A technician changes the battery of an indoor robot from below. This part closes the opening in the robot's flat plastic floor.

1. Opening: 190 x 100 mm, corner radius 5.
2. Two M3 threaded inserts lie on the opening's long middle line, 101 mm to each side of its middle.
3. The floor round it is free for 115 mm to each side of the middle, and 60 mm fore and aft.
4. The floor is 18 mm above the ground. The robot crosses 10 mm sills, so nothing may hang lower than 12 mm.
5. The battery has its own holder and doesn't rest here. A sill or shoe may press upward with 50 N.
6. It is handled with bare fingers. 2,000 a year.

The cover only has to be flat, thin and tough, so it is a plain laser-cut plate with no folds: 5052 aluminium, 1.5 mm thick. Its underside is 16.5 mm above the ground, and low screw heads still end near 15.

At 216 x 108 mm it overlaps the opening by 13 mm at the ends, where the screws sit, and by 4 mm along the sides. An upward push therefore bears on the robot's floor all round and not on the screws. Fifty newtons across the 100 mm span, taken by a strip 100 mm wide, give 1,250 / 37.5 = 33 MPa.

The holes are 3.4 mm for M3, which takes up the spread of the inserts. The corners have a 10 mm radius, and tumbling takes the burr off the edges.

The part in FreeCAD (millimetres):

```python
"""Battery hatch. Closes the tub's floor under the battery."""

import FreeCAD as App
import Part
from FreeCAD import Vector

HATCH = (216, 108)
HATCH_T = 1.5
HATCH_Y = 46
HATCH_SCREW_X = 101
M3_HOLE = 3.4
SIDES = (1, -1)


def holes(plate, places, d):
    """Round holes in the plate at hand."""
    return plate.cut([Part.makeCylinder(d / 2, HATCH_T + 2, Vector(x, y, -1)) for x, y in places])


HATCH_SCREWS = [(hand * HATCH_SCREW_X, HATCH_Y) for hand in SIDES]

hatch = Part.makeBox(*HATCH, HATCH_T, Vector(-HATCH[0] / 2, -HATCH[1] / 2, 0))
corners = [e for e in hatch.Edges if abs(e.CenterOfMass.z - HATCH_T / 2) < 0.01]
hatch = hatch.makeFillet(10, corners)
hatch = holes(hatch, [(x, 0) for x, _ in HATCH_SCREWS], M3_HOLE)

result = hatch
Part.show(result)
```
